This lid closes a service opening in the back of a robot's plastic skirt, carries the controls and lets the sound out. From its centre, the skirt's recess is a trapezoid 252 high, 186 wide at the foot and 126 at the top, with corners of radius 31, and the opening's edge lies 18 inside the recess's outline. M4 threads sit at 78 to either side, 80 down, and 59 to either side, 80 up; as the skirt is moulded, they may be off by half a millimetre. It holds an emergency stop for a 22 mm hole (head 40 across, for panels up to 5), two buttons with 19 mm barrels and heads 22 across, and two loudspeakers, 52 square, fixed by M3 on a 42 square. Staff hit the stop with the palm. It is wiped daily and has to match the white skirt. Make 200 a year.

Staff must find the stop without looking, so it sits alone at the top, 70 above the centre. The two buttons lie side by side in the middle, 39 below the stop's head. The loudspeakers fill the wide foot, 62 apart, where the opening is broad enough for both.

A flat lid with this many holes is laser work: 2 mm aluminium sheet, painted with the skirt. It is 184 and 124 wide and 250 high, so it has 1 all round in the recess and laps the opening by 17. That rim takes the push of a palm on the stop.

Each loudspeaker plays through 37 holes of 3 mm, small enough to keep fingers off the cone. Pressed-in standoffs hold the speakers, so their screws don't show outside. The four fixing holes are 5.5 for M4, which takes up the moulding's scatter, and a button head still covers them.

The part in FreeCAD (millimetres):

```python
"""Hatch."""

import math

import FreeCAD as App
import Part
from FreeCAD import Vector

SIDES = (1, -1)  # right (+x) and left, seen from outside
CLEAR = {3: 3.4, 4: 4.5, 5: 5.5, 6: 6.6, 8: 9}  # clearance holes, ISO 273 medium
HATCH_FOOT = 184
HATCH_TOP = 124
HATCH_H = 250
HATCH_R = 30
HATCH_T = 2
HATCH_SCREWS = [(s * u, v) for s in SIDES for u, v in ((78, -80), (59, 80))]
HATCH_STOP_V = 70
SPEAKER_U = 31
SPEAKER_V = -70
HATCH_BUTTONS = {"Power": (20, 0), "Release": (-20, 0)}  # the second opens the brakes, so that the robot can be wheeled
GRILLE_RINGS, GRILLE_HOLE = ((0, 1), (6.5, 6), (13, 12), (19.5, 18)), 3  # radius and count
SPEAKER_PITCH = 42  # between the screw holes, both ways


def hatch_outline():
    return Part.makePolygon([
        Vector(-HATCH_FOOT / 2, -HATCH_H / 2, 0),
        Vector(HATCH_FOOT / 2, -HATCH_H / 2, 0),
        Vector(HATCH_TOP / 2, HATCH_H / 2, 0),
        Vector(-HATCH_TOP / 2, HATCH_H / 2, 0),
        Vector(-HATCH_FOOT / 2, -HATCH_H / 2, 0),
    ])


STANDOFF_D = 4.2


def hole(x, y, diameter):
    return Part.makeCylinder(diameter / 2, HATCH_T + 2, Vector(x, y, -1))


hatch = Part.Face(hatch_outline()).extrude(Vector(0, 0, HATCH_T))
corners = [e for e in hatch.Edges if e.BoundBox.ZLength > HATCH_T / 2]
hatch = hatch.makeFillet(HATCH_R, corners)

holes = [hole(x, y, CLEAR[5]) for x, y in HATCH_SCREWS]  # wide for M4, as the skirt is moulded
holes.append(hole(0, HATCH_STOP_V, 22.3))  # IEC 60947-5-1, D22
holes += [hole(x, y, 19.2) for x, y in HATCH_BUTTONS.values()]
for s in SIDES:
    for radius, count in GRILLE_RINGS:
        for i in range(count):
            angle = 2 * math.pi * i / count
            holes.append(hole(s * SPEAKER_U + radius * math.cos(angle), SPEAKER_V + radius * math.sin(angle), GRILLE_HOLE))
    for dx in (-SPEAKER_PITCH / 2, SPEAKER_PITCH / 2):
        for dy in (-SPEAKER_PITCH / 2, SPEAKER_PITCH / 2):
            holes.append(hole(s * SPEAKER_U + dx, SPEAKER_V + dy, STANDOFF_D))

result = hatch.cut(holes)
Part.show(result)
```
